The sliding bar of a workshop press carries the jack and must not swing or twist as it travels 185 mm between two posts. One guide at each end of the bar keeps it in line.

What it meets:
- The bar's end: a 60 mm wide, 40 mm high steel tube, to which the guide is welded.
- The post: a channel 80 mm wide, its open side towards the bar. The tips of its flanges are 6 mm from the bar's end, and the flanges are 45 mm deep.

What it sees: shoves from the user's hand and some twist from uneven work, but not the pressing force. Posts and guide are both coated, and grit gets in between. The guide must never jam, since only springs lift the bar.

Volume: 6,000 a year.

A U that straddles the post stops movement both across the press and in twist, and one bent piece of flat bar does it. I use mild steel, 40 x 4 mm, as high as the bar's tube so that the weld can run along its whole end.

The legs are 83 mm apart inside, which leaves 1.5 mm on each side of the post for coat and grit. The back takes 4 of the 6 mm in front of the flanges, so a gap of 2 mm remains there.

The U is 37 mm deep overall. Its legs reach 31 mm along the 45 mm flanges, so the bar cannot slip off when it shifts sideways. The inside bend radius is one thickness, 4 mm, and with the bar centred it clears the flange's corner by 0.8 mm. The corners meet the bends before the flanges' tips meet the back, so the bar's play endways is 1.1 mm each way, not the full 2 mm.

The guide is powder coated together with the bar after welding.

The model, in CadQuery:

```python
"""Guide, drawn lying on its back: Z points from the bar's end to the post, and Y is vertical in the press. The origin is the middle of the face welded to the bar."""

import cadquery as cq

BAR_HEIGHT = 40
GUIDE_SHEET, GUIDE_GAP, GUIDE_REACH = 4, 83, 37
width = GUIDE_GAP + 2 * GUIDE_SHEET
rise = GUIDE_REACH
sheet = GUIDE_SHEET
length = BAR_HEIGHT

channel = (
    cq.Workplane("XY", origin=(0, 0, sheet))
    .box(width - 2 * sheet, length, rise, centered=(True, True, False))
    .faces("<Z")
    .edges("|Y")
    .fillet(sheet)
)

result = (
    cq.Workplane("XY")
    .box(width, length, rise, centered=(True, True, False))
    .faces("<Z")
    .edges("|Y")
    .fillet(2 * sheet)
    .cut(channel)
)
```
